- A link in the leg linkage of a small indoor robot: it ties the leg to a fixed lug on the hip, so that one servo moves the whole leg.
- Both ends turn on brass sleeves, 4 mm across and 3.5 mm long, each clamped between a 7 mm washer and an M3 locknut.
- The two sleeves are parallel, 68.5 mm apart. All links must match in this length, or the robot's feet will stand at different heights.
- Load: up to 9 N with the servo at stall, as pull when the foot pushes down and as compression when a lifted foot catches.
- 120 a year.

Pull is no problem here: 9 N on a 4 by 3 mm shank is 0.8 MPa. Compression sets the thickness. In PETG, at about 2,000 MPa, a 3 mm shank of this length buckles at π² × 2,000 × 9 / 68.5² = 38 N, four times the load.

The rod is printed flat and solid. The 3 mm also leaves 0.5 mm of end play on the 3.5 mm sleeves, so the nuts can be tight while the rod turns freely. The eyes are 8.4 mm across and run into the shank with 5 mm fillets. Both holes are drilled to 4.1 mm in one jig, which makes every rod the same length.

The weak direction is across the flat. A loose rod pushed with 4 N at its end sees 4 × 64 / 6 = 43 MPa and may break, so it needs care until it is fitted.

CAD program (build123d, mm):

```python
"""Rod."""

from build123d import *

DOWN = (Align.CENTER, Align.CENTER, Align.MAX)
LEAD_IN = 0.4
ROD_L, ROD_W, ROD_T, ROD_EYE_R = 68.5, 4, 3, 4.2
SLEEVE_RUN = 4.1


def bore(plane, d, depth, lead_in=LEAD_IN):
    """A hole into the face at plane, with a chamfered mouth."""
    with BuildPart(plane, mode=Mode.PRIVATE) as tool:
        Cylinder(d / 2, depth, align=DOWN)
        Cone(d / 2, d / 2 + lead_in, lead_in, align=DOWN)
    return tool.part


def drill(at, out, d, depth, lead_in=LEAD_IN):
    """That hole with its mouth at a point, facing out."""
    return bore(Plane(at, z_dir=out), d, depth, lead_in)


with BuildPart() as rod:
    with BuildSketch() as outline:
        Rectangle(ROD_L, ROD_W, align=(Align.MIN, Align.CENTER))
        with Locations((0, 0), (ROD_L, 0)):
            Circle(ROD_EYE_R)
        fillet([v for v in outline.vertices() if abs(abs(v.Y) - ROD_W / 2) < 0.01], 5)
    extrude(amount=ROD_T)
    for x in (0, ROD_L):
        add(drill((x, 0, ROD_T), (0, 0, 1), SLEEVE_RUN, ROD_T, 0.3), mode=Mode.SUBTRACT)

result = rod.part
```
